This piece carries a 46 kg coolant pump on a tank lid with a 140 mm opening and four M6 threads on a 160 mm circle. Heights are from the lid's top.

- −79 mm: the stage casing's joint, with a 115.96 mm spigot. Six M6 tie screws on a 128 mm circle stand 10 mm past it.
- −57.6 mm: the back of the upper impeller, 110 mm across, which turns clockwise seen from above and delivers 300 l/min upward.
- −56 mm: the start of a throttle bush, 34.05 × 24 mm, round the shaft's 27.55 mm sleeve, which ends 4.9 mm above the bush. Its leakage must return to the tank.
- +95 mm: the motor flange, with a 99.96 mm spigot and four M6 threads on a 122 mm circle.
- +67 mm, 120 mm from the shaft: the centre of the outlet elbow's joint, tilted 45 degrees, with M8 screws on a 60 × 36 mm rectangle.

Above the sleeve the shaft is 25 mm thick, with a 52 mm splash ring from +70 to +75 mm. Pressure is 5 bar, 7.5 in test; the coolant carries chips. Yearly need: 3,000.

Everything below the lid must pass 140 mm, so the outlet can't run beside the pump. It rises inside the column. The volute's roof winds up 18 mm a turn to a 38 mm riser, 41 mm from the shaft's axis, where 300 l/min runs at 0.005 / 0.00113 = 4.4 m/s. With its 6 mm wall the riser still clears the 25 mm shaft by 3.5 mm.

Such passages need cores, so I sand-cast the body in grey iron and machine the joints. Beside the tie screws' threads the wall round the joint bore comes down to 69.3 − 58 − 6 = 5.3 mm; the test stresses it to 0.75 × 58 / 5.3 = 8 MPa.

The bush is pressed in from below against a 30 mm ledge, and the pressure pushes it the same way. What it leaks enters the open column and leaves through a 30 × 28 mm window below the mounting flange. A slot above the flange, under 9 mm high, airs the column.

The flange is 180 mm across with 7 mm holes.

The part in CadQuery (millimetres):

```python
"""Pump body. Its z = 0 is the stage casing's joint, 79 mm below the lid's top; the outlet leaves toward -x."""

import math
import cadquery as cq

FLIP = cq.Location((0, 0, 0), (1, 0, 0), 180)
MOUTH = 0.6  # the chamfer of a recess, which clears the radius at the root of its spigot
RIM_R, BOWL_R, ROOM_R = 69.5, 64, 56
SEAT_R = 58
SEAT_H = 21
TIE_R, TIES, TIE_START = 64, 6, 30
BODY_H, NECK_R, WALL, BODY_RIM = 174, 53, 6, 10
FLANGE_R, FLANGE_Z, FLANGE_T, MOUNT_R, MOUNT_HOLE = 90, 79, 8, 80, 7
TOP_R, TOP_T, TOP_SCREW_R, TOP_SEAT_R, TOP_SEAT_H, SPOT_R = 70, 8, 61, 50, 4, 25
COLLECTOR_H, COLLECTOR_TILT, BOSS_H = 37, 6, 30
TONGUE_Z, TONGUE_ANGLE, VOLUTE_PITCH = 25, 150, 18
RISER_X, RISER_R, RISER_W, KNEE_Z = -41, 19, 60, 91
BRANCH_R, BRANCH_TILT, BRANCH_L, JOINT_TILT = 28.5, 55, 96, 45
SLOT_W, SLOT_H, SLOT_Z = 27, 8, 98
SCOOP_R, SCOOP_DEPTH, SCOOP_Z, ARROW_L, ARROW_W, ARROW_Z = 20, 1.5, 146, 26, 7, 130
BUSH_D = 34
BUSH_L = 24
BUSH_Z = 23
BUSH_HUB_R = 23
BUSH_HUB_TOP = 53
PAD_T = 14
PAD_HOLES = (60, 36)
PAD = [(38, -26, 8), (38, 26, 8), (0, 41, 25), (-38, 26, 8), (-38, -26, 8), (0, -41, 25)]


def polar(r, angle):
    return r * math.cos(math.radians(angle)), r * math.sin(math.radians(angle))


def ring_of(r, count, start=0):
    return [polar(r, start + 360 * i / count) for i in range(count)]


def corners(w, h):
    return [(i * w / 2, j * h / 2) for i, j in ((1, 1), (-1, 1), (-1, -1), (1, -1))]


def outline(points):
    """A face through corners (u, v), or (u, v, radius) where the corner is rounded."""
    face = cq.Sketch().polygon([p[:2] for p in points + points[:1]])
    for u, v, *radius in points:
        if radius:
            face = face.vertices(cq.selectors.NearestToPointSelector((u, v, 0))).fillet(radius[0]).reset()
    return face


def revolved(points):
    """A ring or disc about z, from its section (r, z)."""
    return cq.Workplane("XZ").placeSketch(outline(points)).revolve(360, (0, 0, 0), (0, 1, 0))


def cylinder(radius, height, z=0):
    """A round bar up from z, or down where its height is negative."""
    return cq.Workplane("XY", origin=(0, 0, z)).circle(radius).extrude(height)


def web(points, thick):
    """A rib on the parting plane y = 0, drafted both ways."""
    return cq.Workplane("XZ").placeSketch(outline(points)).extrude(thick / 2, both=True, taper=12)


def tapped(d, depth, pitch):
    """A blind tapped hole, down from z = 0: the thread at its major diameter, then the rest of the drilled hole."""
    r, floor = (d - pitch) / 2, -depth - 3 * pitch
    return revolved([(0, 0), (d / 2, 0), (d / 2, -depth), (r, -depth), (r, floor), (0, floor - 0.6 * r)])


SEAT = [(SEAT_R + MOUTH, 0), (SEAT_R, 1.5), (SEAT_R, SEAT_H), (ROOM_R, SEAT_H + 2)]  # the bore that takes the stage casing's spigot
TIE_HOLES = ring_of(TIE_R, TIES, TIE_START)


def along_branch(length):
    run, rise = polar(length, 90 + BRANCH_TILT)
    return RISER_X + run, KNEE_Z + rise


def slanted(x, z, tilt):
    """A plane through (x, 0, z) whose normal leans from +z toward -x; its own x is the part's y."""
    nx, nz = polar(1, 90 + tilt)
    return cq.Plane(origin=(x, 0, z), xDir=(0, 1, 0), normal=(nx, 0, nz))


BODY_JOINT = slanted(*along_branch(BRANCH_L), JOINT_TILT)
TOP_HOLES, MOUNT_HOLES = ring_of(TOP_SCREW_R, 4, 45), ring_of(MOUNT_R, 4, 45)
SPOTS = ring_of(TOP_SCREW_R - 6 + SPOT_R, 4, 45)
BODY_BORE = [(BUSH_D / 2, BUSH_Z), (BUSH_D / 2, BUSH_Z + BUSH_L), (BUSH_D / 2 - 2, BUSH_Z + BUSH_L), (BUSH_D / 2 - 2, BUSH_HUB_TOP + 1)]


def riser(radius, length):
    """A round bar along a bent line."""
    bend = 26 * math.tan(math.radians(BRANCH_TILT / 2))  # from the knee to the ends of its arc
    path = (
        cq.Workplane("XZ")
        .moveTo(RISER_X, TONGUE_Z - 1)
        .lineTo(RISER_X, KNEE_Z - bend)
        .tangentArcPoint(along_branch(bend), relative=False)
        .lineTo(*along_branch(length))
    )
    return cq.Workplane("XY", origin=(RISER_X, 0, TONGUE_Z - 1)).circle(radius).sweep(path)


def collector(radius, height, edge):
    """Its roof rises toward the riser."""
    above = cq.Workplane(slanted(0, height, -COLLECTOR_TILT)).rect(4 * radius, 4 * radius).extrude(2 * height)
    return cylinder(radius, 2 * height, 3).cut(above).faces(">Z").edges().fillet(edge)


def ramp(height):
    """What lies under a roof that is so high at the tongue, and winds up from there with the flow to the riser."""
    helix = cq.Wire.makeHelix(VOLUTE_PITCH, VOLUTE_PITCH * (TONGUE_ANGLE + 180) / 360, SEAT_R, lefthand=True)
    return (
        cq.Workplane("XZ")
        .moveTo(BUSH_D / 2, 1 - VOLUTE_PITCH)
        .rect(SEAT_R - BUSH_D / 2, height + VOLUTE_PITCH, centered=False)
        .sweep(helix, isFrenet=True)
        .union(cq.Workplane("XY").cylinder(2 * height, BOWL_R))
        .rotate((0, 0, 0), (0, 0, 1), TONGUE_ANGLE)
    )


def pad(thick):
    """A flange of the elbow joint, up from z = 0, with a back that is drafted both ways."""
    section = outline([(-40, 0), (40, 0), (40, thick - 0.8), (0, thick), (-40, thick - 0.8)])
    return (
        cq.Workplane("XZ", origin=(0, 45, 0))
        .placeSketch(section)
        .extrude(90)
        .intersect(cq.Workplane("XY").placeSketch(outline(PAD)).extrude(thick + 1))
    )


def tie_bosses():
    """Each is round about its hole and drawn out with draft toward the parting; their tops slope up to the collector."""
    stub = outline([(5.3, 5.3, 5.1), (-5.3, 5.3, 5.1), (-6.1, -TIE_R / 2), (6.1, -TIE_R / 2)])
    return (
        cq.Workplane("XY", origin=(0, 0, 3))
        .pushPoints([(x, y) for x, y in TIE_HOLES if y > 0])
        .placeSketch(stub)
        .extrude(2 * BOSS_H)
        .mirror("XZ", union=True)
        .intersect(revolved([(0, 0), (RIM_R + 1, 0), (RIM_R + 1, BOSS_H - 1), (BOWL_R - 3, COLLECTOR_H - 2), (0, COLLECTOR_H + 4)]))
    )


def rotation_arrow():
    arrow = outline([(-ARROW_L / 2, -0.8), (ARROW_L / 2, -ARROW_W / 2), (ARROW_L / 2, ARROW_W / 2), (-ARROW_L / 2, 0.8)])
    return (
        cq.Workplane("XZ", origin=(0, 3 - NECK_R, ARROW_Z))
        .placeSketch(arrow)
        .extrude(4, taper=5)
        .intersect(cylinder(NECK_R + 0.8, BODY_H))
    )


def gabled(radius, thick):
    """A disc up from z = 0, whose top is drafted both ways from the parting y = 0."""
    section = outline([(-radius - 1, 0), (radius + 1, 0), (radius + 1, thick), (0, thick + radius / 50, 200), (-radius - 1, thick)])
    return (
        cq.Workplane("YZ", origin=(-radius - 1, 0, 0))
        .placeSketch(section)
        .extrude(2 * (radius + 1))
        .intersect(cq.Workplane("XY").cylinder(2 * thick + radius, radius))
    )


def body_outside():
    top, under = FLANGE_Z + FLANGE_T, BODY_H - TOP_T
    body = (
        gabled(FLANGE_R, FLANGE_T - 1)  # its top has draft
        .translate((0, 0, FLANGE_Z))
        .edges()
        .filter(lambda edge: edge.geomType() != "LINE" and abs(edge.Center().z - top) < 2)
        .fillet(2.5)
    )
    body = body.union(revolved([(0, FLANGE_Z), (NECK_R, FLANGE_Z), (NECK_R, under - 2), (TOP_R, under - 0.5), (TOP_R, BODY_H), (0, BODY_H)]))
    branch = (
        cq.Workplane(slanted(RISER_X, KNEE_Z, BRANCH_TILT))
        .workplane(offset=-12)
        .circle(BRANCH_R)
        .extrude(12 + BRANCH_L - PAD_T / 2)
    )
    below = cq.Workplane("XY", origin=(0, 0, FLANGE_Z)).rect(3 * FLANGE_R, 3 * FLANGE_R).extrude(-FLANGE_Z)
    body = body.union(branch).cut(below)
    neck_and_branch = body.faces("%CYLINDER").filter(lambda face: top + 1 < face.Center().z < under)
    body = (
        neck_and_branch.edges()
        .filter(lambda edge: edge.geomType() in ("ELLIPSE", "BSPLINE") and edge.Center().z > FLANGE_Z + 1)
        .fillet(5)
    )
    # room for the key under the screws
    scoop = revolved([(0, SCOOP_Z - SCOOP_R), (SCOOP_R, SCOOP_Z - SCOOP_R + 12, 12), (SCOOP_R, under - 3), (0, under - 3)]).val()
    body = body.cut(
        cq.Workplane("XY")
        .polarArray(NECK_R - SCOOP_DEPTH + SCOOP_R, 45, 360, 4)
        .eachpoint(lambda loc: scoop.moved(loc))
    )
    lobe = (  # round the riser
        cq.Sketch()
        .push([(-RIM_R, 0)])
        .rect(2 * RIM_R, RISER_W)
        .reset()
        .circle(RIM_R - 3, mode="i")
        .reset()
        .vertices("<X")
        .fillet(8)
        .reset()
    )
    return (
        body.union(rotation_arrow())
        .union(revolved([(0, 0), (RIM_R, 0), (RIM_R, BODY_RIM - 1), (NECK_R, BODY_RIM + 2), (NECK_R, FLANGE_Z - 9, 3), (RIM_R, FLANGE_Z - 6), (RIM_R, FLANGE_Z), (0, FLANGE_Z)]))
        .union(collector(BOWL_R, COLLECTOR_H, 7))
        .union(cq.Workplane("XY", origin=(0, 0, 3)).placeSketch(lobe).extrude(FLANGE_Z - 4))
        .union(tie_bosses())
        .union(cq.Workplane(obj=pad(PAD_T).val().moved(cq.Location(BODY_JOINT) * FLIP)))
        .union(web([(NECK_R - 5, 20), (61, 20), (66, top - 2), (63, under + 1), (NECK_R - 5, under + 1)], 6))
        .union(web([(8 - NECK_R, 112), (-101, 146), (-88, BODY_H - 2), (8 - NECK_R, BODY_H - 1)], 22))
    )


def body_waterway():
    """Impeller room, volute, riser and branch."""
    return (
        collector(ROOM_R, COLLECTOR_H - WALL, 2)
        .union(cylinder(ROOM_R, 3))
        .union(cylinder(NECK_R - WALL, BUSH_HUB_TOP))
        .intersect(ramp(TONGUE_Z))
        .union(riser(RISER_R, BRANCH_L + 25))
        .cut(cylinder(BUSH_HUB_R, BUSH_HUB_TOP - BUSH_Z, BUSH_Z))
    )


def body_chamber():
    """The room round the shaft, open to the tank, into which the bush leaks."""
    return (
        cylinder(NECK_R - WALL, BODY_H - BUSH_Z, BUSH_Z)
        .cut(cylinder(BUSH_HUB_R, BUSH_HUB_TOP - BUSH_Z, BUSH_Z))
        .cut(ramp(TONGUE_Z + WALL))
        .cut(riser(RISER_R + WALL, BRANCH_L))
    )


def body_windows():
    slot = (
        cq.Workplane("XZ", origin=(0, -NECK_R - 5, SLOT_Z))
        .placeSketch(cq.Sketch().rect(SLOT_W + 1, SLOT_H + 1).vertices().fillet(2).reset())
        .extrude(-18, taper=3)
    )
    back = (  # back to the tank
        cq.Workplane("XZ", origin=(10, NECK_R + 5, 53))
        .placeSketch(cq.Sketch().rect(30, 28).vertices().fillet(6).reset())
        .extrude(26, taper=3)
    )
    return slot.union(back)


body = body_outside().cut(body_waterway()).cut(body_chamber()).cut(body_windows())
body = body.cut(revolved([(ROOM_R - 1, 0), *SEAT])).cut(revolved([(0, BUSH_Z), *BODY_BORE, (0, BUSH_HUB_TOP + 1)]))
body = body.cut(
    revolved([
        (0, BODY_H - TOP_SEAT_H),
        (TOP_SEAT_R, BODY_H - TOP_SEAT_H),
        (TOP_SEAT_R, BODY_H - MOUTH),
        (TOP_SEAT_R + MOUTH, BODY_H),
        (0, BODY_H),
    ])
)
body = body.cut(cq.Workplane("XY", origin=(0, 0, BODY_H)).pushPoints(TOP_HOLES).circle(3.3).extrude(-TOP_T))
# flat seats for the screw heads
body = body.cut(cq.Workplane("XY", origin=(0, 0, BODY_H - TOP_T)).pushPoints(SPOTS).circle(SPOT_R).extrude(-4))
body = body.cut(cq.Workplane("XY", origin=(0, 0, FLANGE_Z)).pushPoints(MOUNT_HOLES).circle(MOUNT_HOLE / 2).extrude(FLANGE_T + 2))
tie_hole = tapped(6, 13, 1).val().moved(FLIP)
body = body.cut(cq.Workplane("XY").pushPoints(TIE_HOLES).eachpoint(lambda loc: tie_hole.moved(loc)))
body = body.cut(cq.Workplane(BODY_JOINT).pushPoints(corners(*PAD_HOLES)).circle(4).extrude(-PAD_T))  # M8

result = body
```
